Design the rear plate of a wafer rotor, 300 a year, which joins the rotor to its drive and is the stop that a plastic cassette rests against. The drive has a pilot 44.46 mm across and 9.53 mm long, and behind it an 82 mm flange with M6 threads on a 63.5 mm circle at 45, 135, 235 and 305 degrees; from the spin axis, four 6.35 mm rods arrive 39 mm to each side and 31 mm up, and 26 mm to each side and 38.5 mm down, and a 9.525 mm bar 29.95 mm up, all ending 8.5 mm behind the plate's front. It runs at up to 2,400 rpm in deionized water and nitrogen at up to 100 °C, takes 4 N m in braking and 32 N of rotating side load, must lose about 810 g mm above the axis for balance, and has room for 180 mm across.

The cassette rests on the front face, so nothing may stand proud there: the four M6 screws are countersunk. Their uneven angles let the rotor go on in one position only. Braking puts 4 N m / 31.75 mm = 126 N on them, about 31 N each.

The plate is 9.53 mm thick, as long as the pilot. Its 44.5 mm bore can sit at most 0.02 mm off centre. Rods and bar enter through holes of 6.4 and 9.6 mm and end 1 mm below the rear face. Their welds lie in that recess, which matters most for the bar, as the drive's flange covers its hole.

A 15 mm hole, 60 mm above the axis, balances the plate: 177 mm² x 9.53 mm x 0.008 g/mm³ = 13.5 g, or 810 g mm. The 139.7 mm outside diameter leaves 2.3 mm beyond it.

I bore and drill a laser-cut 316L disc in one set-up, so that all holes are true to the bore. Electropolishing and balancing follow welding. The bar's weld lies 2.9 mm from the bore and can draw it by more than its 0.04 mm of play, and electropolishing widens it. So I leave the bore at 44 mm until the rotor is polished, and finish it to 44.5 mm, on the centre of the screws' circle, before balancing.

CAD program (build123d, mm):

```python
"""Rotor back."""

import math
from build123d import *

CLEAR, SUNK_HEAD = {3: 3.4, 4: 4.5, 5: 5.5, 6: 6.6, 8: 9, 20: 20.5}, 2.24
ROTOR_D = 139.7
ROTOR_BACK_T = 9.53
GUIDE_D, GUIDES = 6.35, [(s * x, v) for x, v in ((39, 31), (26, -38.5)) for s in (-1, 1)]
WAFER_D, WAFER_OFFSET, WAFER_GAP = 50.8, 2.5, 1.5
BAR_D = 9.525
SLEEVE_D = 11.1
BAR_V = WAFER_D / 2 - WAFER_OFFSET + WAFER_GAP + SLEEVE_D / 2
BALANCE_D = 15
BALANCE_PCD = 120
BACK_BALANCE_ANGLES = (90,)
PILOT_D, ROTOR_PCD, ROTOR_BOLT_ANGLES = 44.5, 63.5, (45, 135, 235, 305)  # uneven, so that the rotor fits its drive in one position only
ORIGIN, FLIP = Location(), Rot(0, 180, 0)


def circle_of(pcd, angles):
    return [(pcd / 2 * math.cos(math.radians(a)), pcd / 2 * math.sin(math.radians(a))) for a in angles]


def spots(frame, points, z=0, turn=ORIGIN):
    return [frame * Pos(x, y, z) * turn for x, y in points]


CUT = Mode.SUBTRACT


def post(d, z0, z1, at=((0, 0),), mode=Mode.ADD):
    with Locations(*[(x, y, (z0 + z1) / 2) for x, y in at]):
        Cylinder(d / 2, abs(z1 - z0), mode=mode)


def bore(d, z0, z1, at=((0, 0),)):
    post(d, z0, z1, at, CUT)


def countersink(thread, places):
    """Through holes for ISO 10642 screws."""
    with Locations(*places):
        CounterSinkHole(CLEAR[thread] / 2, SUNK_HEAD * thread / 2, counter_sink_angle=90)


def weld_hole(rod_d):
    """The next stock drill over a rod."""
    return math.ceil(10 * rod_d) / 10


with BuildPart() as back:
    post(ROTOR_D, 0, ROTOR_BACK_T)
    bore(PILOT_D, 0, ROTOR_BACK_T)
    bore(weld_hole(GUIDE_D), 0, ROTOR_BACK_T, GUIDES)
    bore(weld_hole(BAR_D), 0, ROTOR_BACK_T, [(0, BAR_V)])
    countersink(6, spots(ORIGIN, circle_of(ROTOR_PCD, ROTOR_BOLT_ANGLES), 0, FLIP))
    bore(BALANCE_D, 0, ROTOR_BACK_T, circle_of(BALANCE_PCD, BACK_BALANCE_ANGLES))

result = back.part
```
